This part sits in the middle of a glass lifter's welded frame. It carries the spindle on which the lifter turns and gives the turning lock its positions. Datum: spindle axis, x and y square to the frame.

- Frame: a square opening of 250 mm between steel tubes. A 50 mm wide socket end faces the centre on each diagonal, 152 mm out.
- Spindle: 39.9 mm, put through from below; its 80 mm flange pulls up against the underside. Six M8 screws on a 62 mm circle, the first on x, reach 15 mm above the flange.
- Lock: a 13.8 mm plunger drops 9 mm below the top face at 90 mm radius, its first 1.5 mm tapered. It must lock every 45° from x and hold 8.7 kN sideways.
- Spindle load: 8.8 kN upward, together with up to 730 N m of bending.
- Four push-in cable ties for 6.5 mm holes at (69, 0), (−69, 0), (−108, 90) and (30, −112).
- Rain must not stand on it.
- 200 a year.

The plate has to join the frame for good and hold threads, so it is weldable S355, laser cut, then drilled and machined. The screws reach 15 mm, which sets the thickness: the M8 threads run right through.

The outline is 249.6 mm square, 0.2 mm short of the tubes on each side for welding. Each corner is cut off by 37 mm, which leaves a 53 mm flat just short of the 50 mm socket end.

The spindle bore is 40 mm with a 1 mm chamfer at both ends. Eight holes at 90 mm radius are reamed to 14 mm, 0.2 mm over the plunger, with a chamfer to guide it in. About 7 mm of the nose bears on the wall: 8,700 / (13.8 × 7) = 90 MPa, which S355 takes.

Four 9 mm holes at (±90, ±90) drain the well, and four of 6.5 mm take the ties.

The model, in CadQuery:

```python
"""Index plate."""

from math import sqrt
import cadquery as cq

TUBE = 50
FRAME_HALF = 185
FRAME_TUBE_W = 60
WELL_HALF = FRAME_HALF - FRAME_TUBE_W
INDEX_T = 15
INDEX_R = 90
INDEX_D = 14
INDEX_COUNT = 8
WELD_GAP = 0.2
DRAIN_AT, DRAIN_D = 90, 9
TIE_HOLE, LOOM_TIES, HOSE_TIES = 6.5, [(69, 0), (-69, 0)], [(-108, 90), (30, -112)]
SPINDLE_D = 40
FLANGE_PCD = 62
FLANGE_TAP = 8

plate = (
    cq.Workplane("XY")
    .rect(2 * (WELL_HALF - WELD_GAP), 2 * (WELL_HALF - WELD_GAP))
    .extrude(INDEX_T)
    .edges("|Z")
    .chamfer(TUBE / sqrt(2) + 2)
)

# A through bore with a lead-in at each end.
plate = plate.faces(">Z").workplane().hole(SPINDLE_D).edges("%CIRCLE").chamfer(1)

result = (
    plate.faces(">Z")
    .workplane(origin=(0, 0, INDEX_T))
    .polarArray(INDEX_R, 0, 360, INDEX_COUNT)
    .cskHole(INDEX_D, INDEX_D + 1, 90)
    .polarArray(FLANGE_PCD / 2, 0, 360, 6)
    .hole(FLANGE_TAP)
    .pushPoints(LOOM_TIES + HOSE_TIES)
    .hole(TIE_HOLE)
    .rarray(2 * DRAIN_AT, 2 * DRAIN_AT, 2, 2)
    .hole(DRAIN_D)
)
```
